This oil line opens a hydraulic clamp. It joins a tee low on the machine to an elbow on the clamp's cylinder. Both are cutting ring fittings for 10 mm tube, and the tube goes 10 mm into each.

Measure from the tee's centre. The tee's socket faces left, and its bottom is 20 mm from the centre. The elbow's centre is 422 mm to the left and 716 mm up, in the same upright plane. Its socket faces down, with its bottom 20 mm below the centre.

A second line runs in front of this one, 14 mm lower than the tee's centre, and turns up at the same 422 mm. Bring yours level with it before the turn. The machine's base has its edge 13 mm behind the tube's axis.

Pressure is up to 100 bar and flow about 2 l/min. We need four a year.

A rigid tube suits two fixed fittings, and cutting rings bite well into steel. I take precision tube 10 × 1 in S235, bent and then zinc plated. At 100 bar the wall sees 10 × 8 / (2 × 1) = 40 N/mm². In the 8 mm bore, 2 l/min flows at about 0.7 m/s, so little pressure is lost.

From the tee the tube runs straight for 292 mm. It then drops 14 mm over a length of 55 mm, a bend of only 14° each way, and is level with the other line 55 mm before the riser's axis. There it turns up and climbs to the elbow.

All three bends have a centre line radius of 25 mm, 2.5 times the diameter, so one bending tool makes them. They lie in one plane, so the tube is only turned over once, between the first two bends. Long straight ends leave room to slide the nuts back.

CAD program (build123d, mm):

```python
"""Opening tube left.

The origin is the middle of the tube's end in the tee, 20 mm left of the tee's centre; X runs to the right and Z up.
"""

from build123d import *

CLAMP_X = 330
CLAMP_Y = 600
PORTS = ((-17, 915), (7, 968))  # behind the cylinder's axis, above the floor: closing and opening line
TUBE_D, TUBE_WALL, TUBE_R, TUBE_IN, FITTING = 10, 1, 25, 10, 30
ELBOW_OUT, TEE_X, TEE_Z, JOG = 78, 14, (238, 252), (110, 55)
FEED = ((-393, 340), (-377, 318))  # along the base's edge: x, z
VALVE_BLOCK = (70, 100, 95)
VALVE_AT = (-385, -110)
VALVE_NOSE = 24


def tube_route(line, run):
    """The corners of a tube of the closing (0) or opening (1) line: to the left or right clamp, or the feed."""
    y, z = -CLAMP_Y + PORTS[line][0], TEE_Z[line]
    reach = FITTING - TUBE_IN
    if run == "feed":
        x, high = FEED[line]
        return [(TEE_X, y, z + reach), (TEE_X, y, high), (x, y, high), (x, VALVE_AT[1] - VALVE_BLOCK[1] / 2 - VALVE_NOSE + TUBE_IN, high)]
    s = -1 if run == "left" else 1
    x = s * CLAMP_X - ELBOW_OUT
    jog = [(x - s * JOG[0], y, z), (x - s * JOG[1], y, TEE_Z[0])] if line else []
    return [(TEE_X + s * reach, y, z), *jog, (x, y, TEE_Z[0]), (x, y, PORTS[line][1] - reach)]


TUBES = {f"{word} tube {run}": tube_route(line, run) for line, word in enumerate(("Closing", "Opening")) for run in ("left", "right", "feed")}
CUT = Mode.SUBTRACT
piece = "Opening tube left"

route = [Vector(p) - Vector(TUBES[piece][0]) for p in TUBES[piece]]
with BuildPart() as part:
    with BuildLine() as path:
        FilletPolyline(*route, radius=TUBE_R)
    with BuildSketch(Plane(route[0], z_dir=route[1])):
        Circle(TUBE_D / 2)
        Circle(TUBE_D / 2 - TUBE_WALL, mode=CUT)
    sweep(path=path.line)

result = part.part
```
